One of two plier jaws in a folding multi-tool, the one that stands still while the other closes on it. Datum: pivot axis; angles anticlockwise from the direction of the tail.

- Turns on a bush of 8.95 mm. The jaws meet on a line through the pivot at 184°.
- Both jaws share a layer 6.2 mm thick. The moving jaw's hub fills the half above mid-plane.
- A 4.02 mm peg, pressed in 8.4 mm from the pivot at 95°, takes 1,950 N.
- A 1.5 mm sprung ball, 8.3 mm from the pivot at 0° and 0.4 mm proud, must hold the jaw here and after a 178° swing.
- Grips flat work and nuts, and shears 1.5 mm copper wire. The grip's moment is 16.4 N m.
- Reach: at most 60 mm.
- Wet pockets; 60,000 a year.

Teeth, a shearing edge and a half-thickness hub in one piece suit investment casting. I use 420 stainless, hardened, with the fits ground afterwards.

The jaw reaches 55.4 mm, where the grip gives about 300 N. At the root only the lower half, 3.08 mm thick and about 7.8 mm high, carries the bending: 300 N x 42 mm over 31 mm³ is about 400 MPa. A 1 mm radius eases the corner there.

The hub has a radius of 10.4 mm, which is exactly the outer edge of the peg's hole. A cheek of 12.6 mm radius therefore backs the peg with 2.2 mm of metal. Two 2 mm holes catch the ball.

Toward the tip are 21 fine teeth at 1 mm pitch, with 0.4° of toe-in so that the tips meet first. Behind them a coarse hollow grips nuts. The cutter lies 15 to 22.3 mm from the pivot and passes 0.35 mm over the closing line.

CAD program (CadQuery, mm):

```python
"""Fixed jaw. It stands still while the pliers work."""

from math import cos, degrees, radians, sin, tan
import cadquery as cq

JAW_T = 6.2
FRONT = (0, 0)
BUSH_D = 9
DETENT_D = 2
DETENT_LEAD = 0.35
BITE = 4
HEAD_SWING = 178
JAW_L, JAW_TIP_H, JAW_TIP_T, JAW_CROWN = 55.4, 3.6, 3.6, (-28, 8.8)
FINE_PITCH, FINE_DEPTH, FINE_COUNT, TOE_IN = 1, 0.35, 21, 0.4  # the toe-in, in degrees, lets the tips meet first
HOLLOW_PITCH, HOLLOW = 1.1, [1.2, 0.7, 2, 1.4, 2.4, 1.6, 2.3, 1.2, 1.6]
CUTTER_FROM, CUTTER_TO, CUTTER_RELIEF, CUTTER_OVERLAP, CUTTER_LAND, CUTTER_ANGLE = 15, 22.3, 1.8, 0.35, 0.1, 60
LAP = 0.02
HUB_R = 10.4
CHEEK_R = 12.6
FIXED_CHEEK = (72, 200)
ROOT_R = 1  # where a jaw's bite runs into its cheek
PEG_D = 4
PEG_R = 8.4
PEG_ANGLE = 95
HEAD_BALL_R = 8.3


def polar(r, angle):
    return r * cos(radians(angle)), r * sin(radians(angle))


def upright(body, x, y, z):
    """The upright edge of body that is nearest to a point."""
    return body.edges("|Z").edges(cq.selectors.NearestToPointSelector((x, y, z)))


def plate(corners, bottom, top):
    """A plate with straight sides through corners, each rounded by its own radius."""
    body = (
        cq.Workplane("XY", origin=(0, 0, bottom))
        .polyline([c[:2] for c in corners])
        .close()
        .extrude(top - bottom)
    )
    for x, y, r in [c for c in corners if len(c) > 2]:
        body = upright(body, x, y, (bottom + top) / 2).fillet(r)
    return body


def detent(r, swing, lead):
    """The hole for a ball, in a piece that has turned by swing; lead: the side of the ball on which its middle lies."""
    return polar(r, lead * degrees(DETENT_LEAD / r) - swing)


PEG_AT = polar(PEG_R, PEG_ANGLE)
HEAD_DETENTS = [detent(HEAD_BALL_R, 0, 1), detent(HEAD_BALL_R, HEAD_SWING, -1)]


def jaw_corners():
    """The back, the tip, the fine teeth and the toothed hollow."""
    fine = [
        (-JAW_L + 0.4 + k * FINE_PITCH / 2, k % 2 * FINE_DEPTH + k * FINE_PITCH / 2 * tan(radians(TOE_IN)))
        for k in range(2 * FINE_COUNT + 1)
    ]
    hollow = [(fine[-1][0] + (k + 1) * HOLLOW_PITCH, y) for k, y in enumerate(HOLLOW)]
    return [(*JAW_CROWN, 8), (-JAW_L, JAW_TIP_H, 0.6), (-JAW_L, 0), *fine, *hollow, (-CUTTER_TO - 0.7, 0.3), (-CUTTER_TO, 0.3)]


def jaw(root):
    """One jaw, lapped at z = 0: its cutter lies below the lap, and above it the jaw ends at root, clear of the other one."""
    half = JAW_T / 2
    cutter = [(-CUTTER_TO, -CUTTER_OVERLAP), (-CUTTER_FROM, -CUTTER_OVERLAP), (-12.4, 0.1), (-7, 0.1), (-7, 7.6)]
    lower = plate([*jaw_corners(), *cutter], -half, -LAP)
    full = plate([*jaw_corners(), (-CUTTER_TO, CUTTER_RELIEF, 0.5), *root], -half, half)

    # the jaw thins towards its tip, on both sides
    taper = (
        cq.Workplane("XZ")
        .polyline([(-JAW_L - 1, JAW_TIP_T / 2), (JAW_CROWN[0], half), (JAW_CROWN[0], JAW_T), (-JAW_L - 1, JAW_T)])
        .close()
        .extrude(12, both=True)
    )

    # the cutter's bevel, below its land
    y, z, slope = -CUTTER_OVERLAP, -LAP - CUTTER_LAND, tan(radians(CUTTER_ANGLE))
    bevel = (
        cq.Workplane("YZ", origin=(-CUTTER_TO, 0, 0))
        .polyline([(y - 0.1, z + 0.1 * slope), (y + 2.4, z - 2.4 * slope), (y - 0.1, z - 2.4 * slope)])
        .close()
        .extrude(CUTTER_TO - CUTTER_FROM)
    )
    return lower.union(full).cut(taper).cut(taper.mirror("XY")).cut(bevel)


# hub and cheek
lap_plane = cq.Workplane("XY", origin=(0, 0, -LAP))
cheek = (
    lap_plane.moveTo(*FRONT)
    .lineTo(*polar(CHEEK_R, FIXED_CHEEK[0]))
    .threePointArc(polar(CHEEK_R, sum(FIXED_CHEEK) / 2), polar(CHEEK_R, FIXED_CHEEK[1]))
    .close()
    .extrude(LAP - JAW_T / 2)
)
hub = cq.Workplane("XY", origin=(0, 0, -LAP)).circle(HUB_R).extrude(LAP - JAW_T / 2).union(cheek)
hub = upright(hub, *polar(CHEEK_R, FIXED_CHEEK[0]), -JAW_T / 4).fillet(1.5)

part = (
    jaw([(-CUTTER_FROM - 0.3, CUTTER_RELIEF, 0.5), (-12.4, 5.9), (-13.2, 7.8)])
    .rotate((0, 0, 0), (0, 0, 1), BITE)
    .union(hub)
)
part = upright(part, *polar(-CHEEK_R, BITE), -JAW_T / 4).fillet(ROOT_R)

for points, d in (([FRONT], BUSH_D), ([PEG_AT], PEG_D), (HEAD_DETENTS, DETENT_D)):
    part = part.copyWorkplane(cq.Workplane("XY", origin=(0, 0, JAW_T / 2))).pushPoints(points).hole(d)

result = part
```
